A robot charges through two copper bars on its front, and this part carries them. Datum: centre of the mounting area on a 2 mm aluminium panel, x to the side, y up.

- The bars are 14 × 64 mm and 14 mm thick, upright, centred at x = ±57. They must stand out beyond everything round them.
- They carry 28 V and 15 A, and must be insulated from each other and from the panel.
- Each bar has M5 threads in its back at y = ±20, and a 10 mm hexagon terminal post at its middle that passes back into the body.
- Behind each bar the panel has an opening 22 mm wide and 62 high.
- Four 4.5 mm panel holes lie at x = ±80, y = ±40.
- The room is 190 mm wide, 57 up and 62 down.
- An overrun at the dock can press 200 N on each bar.
- Ten per year.

Insulation decides the material: acetal insulates, mills cleanly and takes threads. At ten a year the block is milled from plate, 184 × 100 × 14 mm, which fits the room.

Each bar sits in a pocket 10 mm deep with 0.1 mm of play all round, and stands 4 mm proud. The pocket locates the bar, so the two M5 screws from behind only hold it in.

The pocket's floor is 4 mm thick and bridges the panel's 22 mm opening. With 200 N on a bar, and all its holes deducted, it bends at about 7 MPa, far below acetal's strength.

A 13 mm hole lets the terminal post reach the copper directly. The current joint is then metal to metal, and can't loosen as plastic creeps.

Four blind M4 threads in the back meet the panel's holes, so no screw shows in front. The front edges have a 1 mm chamfer.

The model, in FreeCAD:

```python
"""Dock block."""

import FreeCAD as App
import Part
from FreeCAD import Vector

PITCH = {3: 0.5, 4: 0.7, 5: 0.8, 6: 1, 8: 1.25, 10: 1.5, 12: 1.75}
CLEAR = {3: 3.4, 4: 4.5, 5: 5.5, 6: 6.6, 8: 9, 10: 11}
DOCK_SIZE = (184, 100, 14)
BAR_X = 57
BAR_SIZE = (14, 64, 14)
BAR_SUNK = 10
BAR_SCREW = 20
TERMINAL_WAY = 13
DOCK_BOLTS = [(x, y) for x in (-80, 80) for y in (-40, 40)]


def rounded_block(x, y, z, length, width, height, radius):
    """A block with rounded upright edges, centred on x and y, standing on z."""
    box = Part.makeBox(length, width, height, Vector(x - length / 2, y - width / 2, z))
    upright = [e for e in box.Edges if e.BoundBox.ZLength > height / 2]
    return box.makeFillet(radius, upright)


def drilled(spots, d, depth):
    """Plain holes that go up into the underside."""
    return [Part.makeCylinder(d / 2, depth, Vector(x, y, 0)) for x, y in spots]


def tapped(spots, m, thread):
    """Tapped holes; a blind one is drilled three pitches deeper than its thread."""
    pitch = PITCH[m]
    d = round(m - pitch, 2)
    depth = thread + 3 * pitch
    holes = []
    for x, y in spots:
        holes.append(Part.makeCylinder(m / 2, thread, Vector(x, y, 0)))
        holes.append(Part.makeCylinder(d / 2, depth - thread, Vector(x, y, thread)))
        holes.append(Part.makeCone(d / 2, 0, 0.3 * d, Vector(x, y, depth)))
    return holes


BAR_SCREWS = [(x, y) for x in (-BAR_X, BAR_X) for y in (-BAR_SCREW, BAR_SCREW)]
BARS, DOCK_FLOOR = [(-BAR_X, 0), (BAR_X, 0)], DOCK_SIZE[2] - BAR_SUNK
DOCK_HOLES = tapped(DOCK_BOLTS, 4, 9.5) + drilled(BAR_SCREWS, CLEAR[5], DOCK_FLOOR) + drilled(BARS, TERMINAL_WAY, DOCK_FLOOR)

part = rounded_block(0, 0, 0, *DOCK_SIZE, 3)
top_edges = [e for e in part.Edges if abs(e.CenterOfMass.z - DOCK_SIZE[2]) < 1e-4]
part = part.makeChamfer(1, top_edges)

pockets = [rounded_block(x, y, DOCK_FLOOR, BAR_SIZE[0] + 0.2, BAR_SIZE[1] + 0.2, BAR_SUNK, 4.1) for x, y in BARS]
part = part.cut(pockets)
part = part.cut(DOCK_HOLES)

result = part.removeSplitter()
Part.show(result)
```
